Water and dirt enter a pool robot's basket through an opening in the flat top of its inlet throat, and they must not fall back out when the pump stops and the robot is lifted. Design the valve that closes it, 30,000 a year. The throat's top wall is 2 mm thick and has three 2.5 mm holes in a row at 60 mm pitch; take that row as datum. The opening is 144 mm long, centred on the row, and runs from 5.5 to 25.5 mm behind it. The flow is about 4.3 litres a second upward, with leaves and sand, and the valve should then stand open by up to 70 degrees. It works in chlorinated water without any drive.

A hinge with a pin would clog with sand, so the valve is one sheet of silicone that bends. It is 156 x 35 x 1.5 mm and covers the opening by 6 mm at the ends and 4.5 mm at the free edge.

Through 144 x 20 mm the water moves at 1.5 m/s, which gives about 1.1 kPa, or 3 N on the flap. It acts about 10 mm from the bend, which makes 30 N mm. Bending silicone of 2 MPa by 70 degrees over 5 mm takes about 21 N mm, so the flow should open it; how far is to be tested. When the flow stops it springs back, and as silicone is a little denser than water it also settles shut.

Three barbed tails, moulded on, are pulled through the holes. Their necks are 2.7 mm in 2.5 mm holes and the barbs 4 mm, so they hold without glue and the flap can be replaced. By themselves they would leave nothing to pull: they would reach only 4.1 mm below the sheet, and the barb jams at the mouth of its hole while the tip is still inside the 2 mm wall. So each tip runs on into a stem 1.9 mm thick and 15 mm long, of which some 13 mm then hangs below the wall. It is gripped from below, and cut off under the barb once the flap is in.

The model, in FreeCAD:

```python
"""Inlet flap."""

import FreeCAD as App
import Part
from FreeCAD import Vector

BASKET_WALL = 2
FLAP_TAIL_PITCH = 60
FLAP_THICK = 1.5
TAIL_HOLE = 2.5
TAIL_STEM = 15  # pulls the barb through its hole, and is then cut off


def tails(spots, face, grip, way):
    """Barbed tails on a silicone piece, pulled through holes in a wall that is grip thick."""
    neck, barb = TAIL_HOLE / 2 + 0.1, TAIL_HOLE / 2 + 0.75
    axis = Vector(0, 0, way)
    solids = []
    for x, y in spots:
        base = Vector(x, y, face)
        solids += [
            Part.makeCylinder(neck, grip + 1, base - axis, axis),
            Part.makeCylinder(barb, 0.5, base + axis * grip, axis),
            Part.makeCone(barb, neck - 0.4, 1.6, base + axis * (grip + 0.5), axis),
            Part.makeCylinder(neck - 0.4, TAIL_STEM, base + axis * (grip + 2.1), axis),
        ]
    return solids


INLET_FLAP_SIZE = (156, 35)
FLAP_MARGIN = 5


def flap(size, pitch, face, grip, way):
    """The row of tails lies on the x axis, and the free edge toward +y."""
    width, length = size
    sheet = Part.makeBox(width, length, FLAP_THICK, Vector(-width / 2, -FLAP_MARGIN, 0))
    corners = [e for e in sheet.Edges if abs(e.BoundBox.ZLength - FLAP_THICK) < 0.01]
    sheet = sheet.makeFillet(4, corners)
    spots = [(k * pitch, 0) for k in (-1, 0, 1)]
    return sheet.multiFuse(tails(spots, face, grip, way)).removeSplitter()


result = flap(INLET_FLAP_SIZE, FLAP_TAIL_PITCH, 0, BASKET_WALL, -1)
Part.show(result)
```
